- Cross member at the foot of a robot's removable body. It ties the side panels together and hooks under two studs on the hull's lid.
- Datum: middle of the bar when home; x forward, y across.
- Side panels: on each side two meet at x = 0 and share a seat for the bar's end, bottom at y = ±161. Each has one M4 clearance hole, at x = 5.5 or -5.5, 4 mm above the lid.
- Studs: at x = 0, y = ±136, neck 10 mm in diameter, heads 8.6 mm above the lid.
- The body is lowered 22 mm behind home and slides forward. It needs 0.6 mm of play at the studs.
- If the robot rolls over, the studs carry 300 N between them.
- Two toggle latches, rated at 750 N each, pull the body forward against the studs.
- Dust, mud.
- 10 a year.

A neck height of 8.6 mm less 0.6 mm of play gives a bar 8 mm thick; it is 20 mm wide and 322 mm long, to reach the bottoms of both seats. Two M4 threads in each end, 12 mm deep, take the panel screws.

Two slots, 11.2 mm wide, open forward. The bar comes down behind the studs, slides onto them, with 0.6 mm of play to each side, and the closed ends meet the studs and stop the body.

The slots leave 5 mm of width at the studs. If the robot rolls over, 150 N at 25 mm from each end bends that section at 3.75 N m, about 70 MPa. Three long windows between the studs save weight and leave two rims of 3.5 mm, at 50 MPa. Slots and windows are milled in flat bar.

The latches' pull bends the same 5 mm in the flat. At 750 N on each stud, 25 mm from the bar's end, that is 18.75 N m on a section modulus of 33 mm³: about 560 MPa, twice the yield of 6061-T6 (about 275 MPa), so a bar of 6061 can give way when the latches are shut. The bar is therefore of stainless steel 17-4PH, aged to H1025 after milling, which yields at about 1000 MPa. With the roll-over's 70 MPa on top, the section sees about 630 MPa, which leaves a factor of 1.6. The bar weighs about 200 g, 130 g more than in 6061.

The part in build123d (millimetres):

```python
"""Foot bar. Its two slots slide forward under the heads of the studs on the rear lid, and stop the body there.
Of stainless steel 17-4PH, H1025: behind the slots the latches' pull is too much for 6061"""

from build123d import *

HALF = 166
STUD_Y, STUD_D = (-136, 136), 10  # two studs hold the body's foot down
BODY_PLAY = 0.6  # between bar and studs: to each side of their necks, and under their heads
PANEL = 6
BODY_IN = HALF - PANEL
BAR_W = 20
BAR_H = 8
BAR_PITCH = 11
BAR_SEAT = 1
PITCH = {3: 0.5, 4: 0.7, 5: 0.8, 6: 1, 8: 1.25}
DOWN = (Align.CENTER, Align.CENTER, Align.MAX)
Y = Vector(0, 1, 0)


def toward(point, way):
    """A place whose z points along way."""
    return Location(Plane(point, z_dir=way))


def drill(places, d, depth):
    with Locations(*places):
        Cylinder(d / 2, depth, align=DOWN, mode=Mode.SUBTRACT)


def tap(places, m, depth):
    """Blind threads; the core hole goes three pitches deeper."""
    drill(places, m, depth)
    drill(places, m - PITCH[m], depth + 3 * PITCH[m])


def side_taps(spots, half, m=4, depth=10):
    """Threads in both ends of the bar; spots are (x, height from its middle)."""
    tap([toward((x, side * half, z), Y * side) for x, z in spots for side in (-1, 1)], m, depth)


with BuildPart() as bar:
    Box(BAR_W, 2 * (BODY_IN + BAR_SEAT), BAR_H)
    with BuildSketch():
        with Locations(*[(BAR_W / 2, y) for y in STUD_Y]):
            SlotOverall(BAR_W + STUD_D, STUD_D + 2 * BODY_PLAY)
        with Locations(*[(0, y) for y in (-82, 0, 82)]):
            SlotOverall(76, 13, rotation=90)
    extrude(amount=BAR_H, both=True, mode=Mode.SUBTRACT)
    side_taps([(-BAR_PITCH / 2, 0), (BAR_PITCH / 2, 0)], BODY_IN + BAR_SEAT, depth=12)

result = bar.part
```
